The robot's dark face plate, seen at arm's length and touched daily, fills a recess in a white dome and keeps two light guides in place. Heights are from the desk, with the dome's axis at x = y = 0 and the front at -y.

The recess floor is a sphere of radius 41.1 about height 24.2; the dome's outside is radius 42.3. A plane leaning back 12.5°, 21.85 from the sphere's centre, bounds it above, and height 41.5 bounds it below. The dome has three upright 2.24 mm holes at (±21, -22) and (0, -20). Their inner seats lie at 46.3, 46.3 and 56.6.

The light guides end in upright 3.1 mm pins at (±11, -28.2), flush with the outside; their shoulders stop 0.15 mm under the recess sphere. The plate goes in from above. Quantity: 50,000 a year.

I choose tinted polycarbonate, moulded against a cavity with a fine matt texture, VDI 3400 no. 27. The studs behind the face are 2.1 mm thick where they join the 1.2 mm plate, and anything over about 0.7 mm there leaves a sink. A polished dark face would show all three; a matt one hides such shallow dips. The colour runs right through, so there is no paint to wear off under fingers.

The plate fills the recess, 1.2 mm thick, with a 0.05 mm seam at the leaning edge. Three 2 mm studs hold it. They stand upright although the plate is curved, so they leave the mould in one direction and enter the dome in one movement. Inside the dome their ends are heat formed into heads 3.6 mm across and 1 mm high. That needs no screws and adds no holes to the face.

The two eye holes are upright as well, 3.3 mm across, which gives each pin 0.1 mm all round. Where they meet the sloping sphere they look like slanted ovals. The plate round each hole covers the light guide's shoulder and keeps it in.

The model, in CadQuery:

```python
"""Visor."""

import cadquery as cq
from math import cos, hypot, radians, sin, sqrt, tan

DRAFT = 0.7
DOME_R = 42.3
DOME_CENTRE_Z = 24.2
DOME_RIM_Z = 41.5
VISOR_LEAN = 12.5
VISOR_OFFSET = 21.9
VISOR_IN_R = DOME_R - 1.2
BACKING_R = VISOR_IN_R - 1.35
STAKES, STAKE_D, STAKE_HEAD_D, STAKE_HEAD_H, STAKE_PAD_D = ((-21, -22), (0, -20), (21, -22)), 2, 3.6, 1, 4.6
EYE_X, EYE_Y, EYE_D = 11, -28.2, 3.1
DIFFUSER_Z = 46


def lean(height, angle=DRAFT):
    return height * tan(radians(angle))


def on_sphere(sphere_r, r):
    """Height of a sphere about the dome's centre, r from the axis."""
    return DOME_CENTRE_Z + sqrt(sphere_r**2 - r**2)


EYES = [(x, EYE_Y) for x in (-EYE_X, EYE_X)]


def post(at, d, root_z, tip_z):
    """A drafted round post, d across at its tip."""
    root_r = d / 2 + lean(abs(tip_z - root_z))
    return (
        cq.Workplane("XZ", origin=(*at, 0))
        .polyline([(0, root_z), (root_r, root_z), (d / 2, tip_z), (0, tip_z)])
        .close()
        .revolve(360, (0, 0, 0), (0, 1, 0))
    )


def ball(sphere_r):
    """A sphere about the dome's centre."""
    return cq.Workplane("XY", origin=(0, 0, DOME_CENTRE_Z)).sphere(sphere_r)


def face_shell(inner_r, outer_r, offset):
    """A spherical shell above the dome's rim, in front of the leaning plane that bounds the visor."""
    normal = (0, -cos(radians(VISOR_LEAN)), sin(radians(VISOR_LEAN)))
    above_rim = cq.Workplane("XY", origin=(0, 0, DOME_RIM_Z)).rect(3 * outer_r, 3 * outer_r).extrude(outer_r)
    in_front = (
        cq.Workplane(cq.Plane(origin=(0, 0, DOME_CENTRE_Z), xDir=(1, 0, 0), normal=normal))
        .workplane(offset=offset)
        .rect(3 * outer_r, 3 * outer_r)
        .extrude(outer_r)
    )
    return ball(outer_r).cut(ball(inner_r)).intersect(above_rim).intersect(in_front)


def stake_seat_z(at):
    return on_sphere(BACKING_R, hypot(*at) + STAKE_PAD_D / 2) - 0.5


def stake_head(at, head_d, head_h, seat_z):
    """A heat-staked head, hanging below its seat."""
    return (
        cq.Workplane("XY", origin=(*at, seat_z))
        .circle(head_d / 2)
        .extrude(-head_h)
        .faces("<Z")
        .edges()
        .fillet(0.6 * head_h)
    )


visor = face_shell(VISOR_IN_R, DOME_R, VISOR_OFFSET)
for at in STAKES:
    seat_z = stake_seat_z(at)
    stake = post(at, STAKE_D, on_sphere(DOME_R, hypot(*at) - STAKE_D), seat_z).intersect(ball(DOME_R - 0.3))
    visor = visor.union(stake).union(stake_head(at, STAKE_HEAD_D, STAKE_HEAD_H, seat_z))

eye_holes = (
    cq.Workplane("XY", origin=(0, 0, DIFFUSER_Z))
    .pushPoints(EYES)
    .circle(EYE_D / 2 + 0.1)
    .extrude(12)
)

result = visor.cut(eye_holes)
```
